Needed: 480 a year of a small foot on which a cabinet door stands, two to a door. There is no hinge. The user tilts the door's top outward, where a rope catches it at 10 degrees, or unhooks the rope and lifts the door out.

- Below: a frame tube with a 2.5 mm top wall and an 8 mm hole.
- Above: the door's lower tube, 1.5 mm wall, with a 6.2 mm hole; the part is welded there.
- The door's tube must stand 8 mm above the frame.
- The door weighs about 16 kg, so each foot carries 80 N.
- It must stay engaged while the door is tilted to 10 degrees, and come free when the tilted door is lifted 14 mm.
- Powder coated with the door.

The part has three jobs on one axis: fix itself to the door, set the height, and locate in the frame. That makes a stepped pin, turned from S235 bar in two set-ups; mild steel welds to the door's tube.

The collar is 12 mm across and 8 mm high. It sets the gap and covers the frame's 8 mm hole, so the door rests on its face and not on the hole's edge.

Above it, a 6 mm spigot rises 2.5 mm, through the 1.5 mm wall with 1 mm to spare, and holds the pin in place for welding.

Below, a 6 mm stub reaches down 6 mm. It has 2 mm of play in the hole, which lets the door tilt. At 10 degrees the collar rocks on its edge and lifts the axis by about 1 mm, so the stub still reaches right through the 2.5 mm wall. Lifting 14 mm frees it. A 1 mm chamfer helps it find the hole.

The model, in CadQuery:

```python
"""Door pin."""

import cadquery as cq

SKIRT = 30
SKIN = 1.5
TUBE = 50
SILL = SKIRT + TUBE
DOOR_H = 600
DOOR_Z = 385
DOOR_GAP = 3
DOOR_PIN_D = 6
DOOR_PIN_RISE = DOOR_Z - DOOR_H / 2 + DOOR_GAP - SILL


r, top = DOOR_PIN_D / 2, DOOR_PIN_RISE + SKIN + 1
pin = (
    cq.Workplane("XZ")
    .polyline([
        (0, -6),
        (r - 1, -6),
        (r, -5),
        (r, 0),
        (6, 0),
        (6, DOOR_PIN_RISE),
        (r, DOOR_PIN_RISE),
        (r, top - 0.5),
        (r - 0.5, top),
        (0, top),
    ])
    .close()
    .revolve(360, (0, 0, 0), (0, 1, 0))
)

result = pin
```
